Two of these turn a mixer's accessory shaft from its main shaft, at right angles and at equal speed, with 15 Nm; that makes 8,000 a year, all alike. From the point where the axes cross, each sits on a 15 mm shaft between a circlip at 14 mm and a bearing face at 29 mm, and is driven by two opposite keys, 5 mm wide and 14 mm long, centred at 21.5 mm. On the main shaft the bearing is a ball bearing: the gear may touch its inner ring, but not the fixed outer ring, which begins at 24.4 mm diameter. The casing leaves a radius of 22.5 mm round each axis. On one of the two a spur wheel is pressed, with a 25 mm bore and a web from 22.6 to 28 mm, whose two opposite 3 mm pins stand 2.6 mm out of the web, 15.5 mm from the axis, and must drive without disturbing its centring; all run in grease.

Bevel teeth, keyways and pin slots in one small piece would need several cutting set-ups. Moulded from metal powder they come in one shot, and 8,000 a year can bear the tool. The material is 16MnCr5, case-hardened, with the bore and hub finished afterwards.

Equal speed at a right angle means two equal gears with 45° cones. Twenty teeth of module 2 give a pitch diameter of 40 mm and 21.3 mm outer radius, inside the casing's 22.5. At a mean radius of 17 mm, 15 Nm puts 880 N on the teeth.

Moulding wants even sections, so the toe is cored out 5 mm deep round the bore. A bar 9 mm wide stays to back the two keyways.

The 25 mm hub centres the spur wheel. The slots for its pins are 3.1 mm wide but 3.5 mm long radially, so the pins push only round the axis. The second gear has the same slots, unused, which keeps it to one mould.

The model, in CadQuery:

```python
"""Mitre gear."""

from math import acos, cos, degrees, radians, sin, sqrt, tan
import cadquery as cq

BACKLASH = 0.12
MITRE_MODULE, MITRE_T, MITRE_TOE, MITRE_CORE, MITRE_BACK, MITRE_L, MITRE_HUB = 2, 20, 14, 19, 22.6, 29, 25
SIDES = (1, -1)


def tand(angle):
    return tan(radians(angle))


def polar(r, angle):
    return r * cos(radians(angle)), r * sin(radians(angle))


def tooth_flank(teeth, radii, backlash, module):
    """(radius, half angle of the tooth) along an involute of 20 degrees."""
    pitch = module * teeth / 2
    involute = lambda r: degrees(tan(a := acos(min(pitch * cos(radians(20)) / r, 1))) - a)
    return [(r, 90 / teeth - degrees(backlash / 2 / pitch) + involute(pitch) - involute(r)) for r in radii]


MITRE_KEY = (5, 15, 2.3)  # width, shaft diameter, depth
WHEEL_PINS = [(0, s * (MITRE_HUB / 2 + 3)) for s in SIDES]


def tooth_gap():
    """The space between two teeth, tapering towards the apex at the origin."""
    pitch, virtual = MITRE_MODULE * MITRE_T / 2, MITRE_T * sqrt(2)
    flank = tooth_flank(virtual, [pitch * sqrt(2) + MITRE_MODULE * k for k in (-1.25, 0, 1.15)], 2 * BACKLASH, MITRE_MODULE)
    sections = []
    for z in (MITRE_TOE - 2, MITRE_L):
        left, right = (
            [polar(z * r / (2 * pitch * sqrt(2) - r), s * (180 / MITRE_T - half * sqrt(2))) for r, half in flank]
            for s in SIDES
        )
        sections.append(
            cq.Workplane("XY", origin=(0, 0, z))
            .moveTo(*left[0])
            .threePointArc(left[1], left[2])
            .lineTo(*right[2])
            .threePointArc(right[1], right[0])
            .close()
            .val()
        )
    return cq.Solid.makeLoft(sections, True)


def mitre_gear():
    """A straight mitre gear with its apex at the origin."""
    width, shaft, depth = MITRE_KEY
    hub = [(MITRE_HUB / 2, MITRE_BACK), (MITRE_HUB / 2, MITRE_L - 0.8), (10.9, MITRE_L - 0.8), (10.8, MITRE_L)]
    profile = [(shaft / 2, MITRE_TOE), (16.1, MITRE_TOE), (21.2, 18.4), (21.3, MITRE_BACK), *hub, (shaft / 2, MITRE_L)]
    blank = cq.Workplane("XZ").polyline(profile).close().revolve(360, (0, 0, 0), (0, 1, 0))

    keyways = cq.Workplane("XY").box(shaft + 2 * depth, width, 40, centered=(True, True, False))

    # cored out beside the keyways
    height = MITRE_CORE - MITRE_TOE
    more = 2 * height * tand(1)
    rib = (
        cq.Workplane("XY", origin=(0, 0, MITRE_TOE))
        .rect(30, 9)
        .workplane(offset=height)
        .rect(30 + more, 9 + more)
        .loft(ruled=True)
    )
    core = cq.Workplane(obj=cq.Solid.makeCone((21 + more) / 2, 21 / 2, height, cq.Vector(0, 0, MITRE_TOE))).cut(rib)

    # the hub centres the wheel; its pins only drive, in radial slots
    slots = (
        cq.Workplane("XY", origin=(0, 0, MITRE_BACK))
        .pushPoints(WHEEL_PINS)
        .slot2D(3.5, 3.1, 90)
        .extrude(-2.8, taper=0.5)
        .faces("<Z")
        .edges()
        .chamfer(0.4)
    )

    gap = tooth_gap()
    gaps = cq.Workplane("XY").polarArray(0, 180 / MITRE_T, 360, MITRE_T).eachpoint(lambda loc: gap.moved(loc))

    return blank.cut(keyways).cut(core).cut(slots).cut(gaps)


result = mitre_gear()
```
